A vibrating conveyor's drive must be tuned by about 1.5 Hz at the end of its assembly. One extra leaf in a spring pack is to do this.

- Tray (4.4 kg) and drive body (6.1 kg) swing against each other on leaves that together give 319 N/mm, at about 56 Hz.
- The leaf goes onto a pack whose leaves are 60 wide and 75 long, with thin spacers between at both ends.
- Clamps grip 14 mm at each end and leave 47 free.
- Each clamp has two M6 screws, 38 apart. The two rows are 61 apart.
- One end moves 1.25 each way against the other, square to the leaf, at 50 Hz for years.
- Dry, but in a plant that is wiped down wet; 10 to 40 °C.
- 60 a year.

A rise of 1.5 Hz on 56 is 2.7%, so the stiffness must grow by about 5%, or 17 N/mm. The pack fixes the leaf's outline, which leaves material and thickness.

Glass-epoxy laminate 1.2 thick gives 18,600 × 60 × 1.2³ / 48.6³ = 16.8 N/mm, if the clamps yield by about one leaf's thickness. Its stress alternates by 3 × 18,600 × 1.2 × 1.25 / 47² = 38 MPa. Spring steel of the same stiffness would be only 0.54 thick, work at some 190 MPa, and could rust between the clamps.

The leaf is a plain rectangle of 60 × 75 with four holes of 6.6. It is routed from sheet, with the stronger run of the glass cloth along its length, where it bends. There are no notches or steps in the free 47 mm, so nothing there starts a crack.

The part in build123d (millimetres):

```python
"""Trim leaf."""

from build123d import *

CLEAR = {3: 3.4, 4: 4.5, 5: 5.5, 6: 6.6, 8: 9, 10: 11}
LEAF_W = 60
LEAF_L = 75
GRIP = 14
LEAF_HOLE_Y = 19
TRIM_T = 1.2  # the last leaf of the rear pack tunes the drive; it is also cut from 0.8
ON = (Align.CENTER, Align.CENTER, Align.MIN)
t = TRIM_T

with BuildPart() as part:
    Box(LEAF_W, LEAF_L, t, align=ON)
    with GridLocations(2 * LEAF_HOLE_Y, LEAF_L - GRIP, 2, 2):
        Hole(CLEAR[6] / 2)

result = part.part
```
